- Top member of a racing quadcopter's frame. It ties the heads of three posts together and takes the knocks when the aircraft lands upside down.
- 300 a year, as cheap and light as possible.
- Datum: aircraft centre, x forward.
- M2 screws into the posts at (31.5, ±10) and (−41.5, 0).
- A thin cover lies directly beneath. Its M2 holes at (10.6, ±8) and (−5.4, ±8) must stay open.
- An antenna stem, 3.5 mm across, passes through at (−36.8, 0).
- A camera sits between the front posts and is tilted by hand from above.
- Load: 34 N pressing down anywhere along it. The aircraft weighs 1.05 N with its largest battery. The knock is taken as a fall of 0.3 m, stopped as by a spring over 20 mm of turf and bending: 2 × 1.05 × 320 / 20 = 34 N.

The worst place for the load is at x −13, on the 73 mm between front and rear posts: 34 × 28.5 × 44.5 / 73 = 590 N mm. There the bridge is 6.2 mm wide. It is glass-epoxy laminate 2 mm thick, which bears about 340 MPa and sees 590 / 4.1 = 144 MPa. Phenolic laminate 1.5 mm thick would be cheaper, and weigh 1.5 g instead of 2.6 g, but it would see 590 / 2.3 = 257 MPa. It breaks at about 100 MPa, so it would carry only about 13 N of the 34 N. Glass-epoxy of 1.5 mm would see the same 257 MPa, which leaves little in hand for repeated knocks. The 6 mm post screws pass through the bridge and the 1 mm cover, and still reach 3 mm into the posts. Routing it flat needs no tooling.

The outline is 26 mm wide at the nose and sweeps in to a 5.9 mm waist at x −18. The sweep passes 0.5 mm inside the cover's front holes, so they stay open.

A hollow of 7.1 mm radius in the front edge leaves the camera open to the fingers. The tail has a 3.8 mm hole for the antenna stem. A group of 1.5 mm slots and a dot lie behind the nose.

CAD program (build123d, mm):

```python
"""Bridge."""

import math
from build123d import *

PLATE_T = 2  # glass-epoxy laminate, for landings upside down
M2_CLEAR = 2.2
NOSE_X, NOSE_Y, TAIL_X = 31.5, 10, -41.5
POSTS = [(NOSE_X, NOSE_Y), (NOSE_X, -NOSE_Y), (TAIL_X, 0)]
BRIDGE_LOBES = [(NOSE_X, NOSE_Y, 3, 125), (TAIL_X + 2.5, 3.1, 1.6, 60)]
TOP_TAIL = (TAIL_X, 0, 2.8)
BRIDGE_BAY_R = 7.1
SLOT_W = 1.5
BRIDGE_BOWS = [((12.3, 2.8), (10.5, -0.2), (11.5, -3.6)), ((19, -0.6), (17.5, -2), (18.4, -3.7)),
               ((21.6, 2.8), (22.7, 1.3), (21.7, -0.3)), ((21.7, -0.3), (22.3, -2.1), (21.1, -3.6))]
BRIDGE_BAR, BRIDGE_DOT = ((15.7, 4.8), (14.4, -3.8)), (19.2, 2.5)
ANTENNA_X = -36.8
STEM_HOLE = 3.8


def lobed(lobes):
    """A face that runs anticlockwise round lobes (x, y, radius, bay); bay is the radius of the hollow arc on to the next lobe, negative if it bulges."""
    bays = []
    for (x0, y0, r0, bay), (x1, y1, r1, _) in zip(lobes, lobes[1:] + lobes[:1]):
        a, b = Vector(x0, y0), Vector(x1, y1)
        span, way = (b - a).length, (b - a).normalized()
        along = ((r0 + bay) ** 2 - (r1 + bay) ** 2 + span**2) / (2 * span)
        centre = a + way * along + Vector(way.Y, -way.X) * math.copysign(math.sqrt((r0 + bay) ** 2 - along**2), bay)
        start, end = a + (centre - a) * r0 / (r0 + bay), b + (centre - b) * r1 / (r1 + bay)
        bays.append(Edge.make_three_point_arc(start, centre + ((start + end) / 2 - centre).normalized() * abs(bay), end))
    rounds = [Edge.make_tangent_arc(a @ 1, a % 1, b @ 0) for a, b in zip(bays, bays[1:] + bays[:1])]
    return Face(Wire([edge for pair in zip(bays, rounds) for edge in pair]))


def both_sides(left, tail, nose_bay):
    """The lobes of a plate from those of its left side, nose first, and the one on its tail."""
    return left + [(*tail, left[-1][3])] + [(x, -y, r, bay) for (x, y, r, _), bay in zip(left[::-1], [lobe[3] for lobe in left[-2::-1]] + [nose_bay])]


with BuildPart() as part:
    with BuildSketch():
        add(lobed(both_sides(BRIDGE_LOBES, TOP_TAIL, BRIDGE_BAY_R)))
        for bow in BRIDGE_BOWS:
            SlotArc(Edge.make_three_point_arc(*bow), SLOT_W, mode=Mode.SUBTRACT)
        SlotCenterPoint((Vector(BRIDGE_BAR[0]) + Vector(BRIDGE_BAR[1])) / 2, BRIDGE_BAR[0], SLOT_W, mode=Mode.SUBTRACT)
    extrude(amount=PLATE_T)
    with Locations(*POSTS):
        Hole(M2_CLEAR / 2)
    with Locations((ANTENNA_X, 0)):
        Hole(STEM_HOLE / 2)
    with Locations(BRIDGE_DOT):
        Hole(SLOT_W / 2)

result = part.part
```
